- A battery of 17 kg slides into a vehicle from the rear. At its front end two of these studs must catch it and hold it down, with no tool needed there.
- Datum: top of the steel floor plate, 5 mm thick, with an M5 thread at each stud.
- The battery's feet are 3 mm thick and slide along the floor. Each has a slot 13 mm wide, open to the front, that runs onto the stud.
- Load: 100 N upward a stud on bumps; about 25 N fore and aft when braking.
- The battery is changed now and then; dry and indoors.
- 200 a year.

The foot has to slide under something and then stay down, so the stud is a mushroom: a 12 mm shank with a 24 mm head. It is turned and drilled from free-cutting bar in one go, parted off and zinc-plated.

The shank has 0.5 mm of play on each side of the 13 mm slot. The head sits 3.3 mm above the floor, which leaves 0.3 mm over the foot: enough to slide, too little to rattle far.

Under the head the rim is bevelled from 24 to 20 mm over 1.2 mm. A foot that arrives slightly high is led down by it. The flat that remains still laps the slot by 3.5 mm on each side.

A 5.5 mm hole takes an M5 screw. The stud is 7 mm high, so a 12 mm screw fills the floor's 5 mm thread and does not stand out below.

CAD program (FreeCAD, mm):

```python
"""Battery stud, drawn upside down: z = 0 is the top of its head, and the end at z = 7 stands on the floor plate."""

import FreeCAD as App
import Part
from FreeCAD import Vector

BATTERY_FOOT_T, BATTERY_STUD_D = 3, 12
CLEAR = {3: 3.4, 4: 4.5, 5: 5.5, 6: 6.6, 8: 9, 10: 11}

BATTERY_STUD_H = 7
STUD_HEAD = BATTERY_STUD_H - BATTERY_FOOT_T - 0.3
BATTERY_STUD = [(CLEAR[5], 0), (24, 0), (24, STUD_HEAD - 1.2), (20, STUD_HEAD), (BATTERY_STUD_D, STUD_HEAD), (BATTERY_STUD_D, BATTERY_STUD_H), (CLEAR[5], BATTERY_STUD_H)]
profile = BATTERY_STUD

points = [Vector(d / 2, 0, z) for d, z in profile]
face = Part.Face(Part.makePolygon(points + points[:1]))
result = face.revolve(Vector(0, 0, 0), Vector(0, 0, 1), 360)
Part.show(result)
```
